A thruster hangs under a boat's formed plastic tunnel roof. This part lies inside the hull, above the roof, and holds it. One design serves both sides; 400 a year.

Datum: the motor cable's hole, x forward, y to port.
- The roof is 1 to 3 mm thick, with a rubber seal above it squeezed to 1.6 mm.
- Four M4 x 14 screws come up at (-2, ±17) and (24, ±17). Before the roof they pass 3.8 to 4.0 mm of foot and 0.8 mm of seal. Lake water can follow them.
- An M12 x 1.5 cable gland with 10 mm of thread screws in from above at datum.
- A 3 mm equipment shelf lies on top, held by M4 x 8 screws at (11, ±17). Device screws poke 1 mm through it at (19, 7) or (20, -1).
- Foam stands 23.1 mm outboard.
- Thrust is 24 N, about 30 mm below the roof.

Thickness follows from the screws. With the thinnest roof a 14 mm screw reaches 6.8 mm into the plate, and with the thickest 4.6 mm. So I need 7 mm of thread, and its end must stay closed, or the lake comes in along it. In 10 mm plate the drill runs 8.1 mm at full diameter and still leaves 0.9 mm over its point. The gland gets its full 10 mm of thread.

The load itself is small: 24 N on a 30 mm lever, over screw rows 26 mm apart, adds about 14 N to each screw. What matters is an even squeeze on the seal, and a stiff plate gives that.

It is 58 x 46 mm, cut by laser from 5052 aluminium, which stands the damp bare, and tapped in a jig. The shelf's two threads go right through. One 14 mm hole at (20, 3) clears the device screws of either side, so port and starboard plates are the same.

The model, in CadQuery:

```python
"""Backing plate. The motor cable's hole, the datum, is at x = 110, y = 0 here; z = 0 is the underside, which lies on the seal."""

import cadquery as cq

TAP_DRILL, PITCH = {3: 2.5, 4: 3.3}, {3: 0.5, 4: 0.7}
THRUSTER_X = 93
FOOT_W = 44
FOOT_HOLES = [(x, z) for x in (-17, 17) for z in (-15, -41)]
LEAD_Z = -17
BACKING_X, BACKING_T, BACKING_TAP = (98, 156), 10, 7  # the foot's threads are blind, and take its screws over any roof from 1 to 3 thick
BACKING_RELIEF = (130, 3)  # clears the tips of the screws in the shelf above
SHELF_SCREW = (121, 17)
SIDES = (1, -1)  # port, starboard


def blind_depth(d, thread):
    """To the end of the drill's full diameter, under a blind thread so deep; its point goes further."""
    return round(thread + 1.6 * PITCH[d], 1)


def blind_tapped(piece, places, d, thread):
    """The piece with blind threads at these places in its underside."""
    r, depth = TAP_DRILL[d] / 2, blind_depth(d, thread)
    drill = (
        cq.Workplane("XZ")
        .polyline([(0, 0), (d / 2, 0), (d / 2, thread), (r, thread), (r, depth), (0, depth + 0.6 * r)])
        .close()
        .revolve(360, (0, 0, 0), (0, 1, 0))
        .val()
    )
    return piece.cut(cq.Workplane("XY").pushPoints(places).eachpoint(lambda loc: drill.moved(loc)))


BACKING_GLAND = (THRUSTER_X - LEAD_Z, 0)
FOOT_TAPS, SHELF_TAPS = [(THRUSTER_X - z, x) for x, z in FOOT_HOLES], [(SHELF_SCREW[0], side * SHELF_SCREW[1]) for side in SIDES]

through = (
    cq.Workplane("XY")
    .moveTo(sum(BACKING_X) / 2, 0)
    .rect(BACKING_X[1] - BACKING_X[0], FOOT_W + 2)
    .extrude(BACKING_T)
    .edges("|Z")
    .fillet(5)
    .faces(">Z")
    .workplane(origin=(0, 0, 0))
    .pushPoints([BACKING_RELIEF])
    .hole(14)
    .pushPoints(SHELF_TAPS)
    .hole(4)
    .pushPoints([BACKING_GLAND])
    .hole(12)
)

result = blind_tapped(through, FOOT_TAPS, 4, BACKING_TAP)
```
